In a blasting head, an arm swings a nozzle ±20° once a second; the holder joins nozzle, arm and hose, and must lift out with the hose for a nozzle change. With the arm's top face as datum, the arm has a 30 mm bore, 22 mm deep, with two M5 set screws 11 mm down; a rubber cuff seals on a 30 mm diameter from 24 to 29 mm down, and the chamber wall's inner face is 53 mm down. The nozzle is 20 mm in diameter and 82 mm long, with a 24 × 6 mm head whose inlet lies 17 mm up. The hose end has a female G1 thread and butts its hose on a 2 mm washer over that inlet, squeezed by 0.4 mm, 16.6 mm above its own rim; pressure is 7 bar, and 100 are needed a year.

Grit passes only through hose, washer and nozzle, so the holder can be aluminium, which keeps the swinging mass low. All its surfaces are round, so it is turned from bar in two chuckings.

A 38 mm collar, 2 mm thick, rests on the arm and sets the height. Below it a 29.96 mm barrel fits the bore and cuff, and reaches 54 mm down, 1 mm past the chamber wall, so it shields the nozzle through the opening. The set screws' points raise a burr in the aluminium, and on a plain barrel, with 0.02 mm of room a side, that can jam the holder in the arm. So they bear in a groove 29 mm in diameter and 6 mm wide, from 8 to 14 mm down, whose depth of 0.48 mm keeps the burr off the bore. One turn back, 0.8 mm, draws the points clear of it.

The collar's top is also the stop for the hose end. From there to the holder's top is 15 mm, which with the squeezed washer makes the 16.6 mm. A relief groove of 3.5 mm lets the G1 thread run down fully.

The nozzle's head sits flush in a 24.2 mm recess. The thread leaves about 260 mm² round it. At 7 bar on the 27 mm hose, 400 N pulls there with 1.5 MPa.

The part in CadQuery (millimetres):

```python
"""Nozzle holder. With the arm's set screws loose it lifts out on the hose, and is screwed off the hose's end to change the nozzle.

The arm's top face is at z = 12, and z points up to the hose.
"""

import math
import cadquery as cq

G1 = (33.25, 2.309)


def broken(steps):
    """The (diameter, z) points of a turned profile; a third number breaks that corner by a chamfer."""
    points = []
    for k, (d, z, *edge) in enumerate(steps):
        if not edge:
            points.append((d, z))
            continue
        for other in (steps[k - 1], steps[(k + 1) % len(steps)]):
            share = edge[0] / math.hypot((other[0] - d) / 2, other[1] - z)
            points.append((d + (other[0] - d) * share, z + (other[1] - z) * share))
    return points


def turned(steps):
    """A turned piece, its half section revolved about z."""
    points = [(d / 2, z) for d, z in broken(steps)]
    return cq.Workplane("XZ").polyline(points).close().revolve(360, (0, 0, 0), (0, 1, 0))


def groove(root, z0, z1, outer):
    return turned([(root, z0), (outer, z0), (outer, z1), (root, z1)])


ARM_Y = (-10, 12)
NOZZLE_SEAT_D = 30
NOZZLE_D = 20
NOZZLE_HEAD_D = 24
NOZZLE_HEAD_T = 6
HOLDER_HEAD_D, HOLDER_COLLAR, HOLDER_END, NOZZLE_TOP = 38, 14, -42, 29
HOLDER_RELIEF = (29.8, HOLDER_COLLAR, HOLDER_COLLAR + 3.5)
SCREW_GROOVE = (29, ARM_Y[1] - 14, ARM_Y[1] - 8)  # the set screws bear in it, so that their burr stays clear of the arm's bore
NOZZLE_HOLDER_PROFILE = [(NOZZLE_D + 0.2, HOLDER_END), (NOZZLE_SEAT_D - 0.04, HOLDER_END, 1), (NOZZLE_SEAT_D - 0.04, ARM_Y[1]), (HOLDER_HEAD_D, ARM_Y[1], 0.3), (HOLDER_HEAD_D, HOLDER_COLLAR, 0.3), (G1[0], HOLDER_COLLAR),
                         (G1[0], NOZZLE_TOP, 1.5), (NOZZLE_HEAD_D + 0.2, NOZZLE_TOP), (NOZZLE_HEAD_D + 0.2, NOZZLE_TOP - NOZZLE_HEAD_T), (NOZZLE_D + 0.2, NOZZLE_TOP - NOZZLE_HEAD_T)]

holder = (
    turned(NOZZLE_HOLDER_PROFILE)
    .cut(groove(*HOLDER_RELIEF, HOLDER_HEAD_D))
    .cut(groove(*SCREW_GROOVE, HOLDER_HEAD_D))
)

result = holder
```
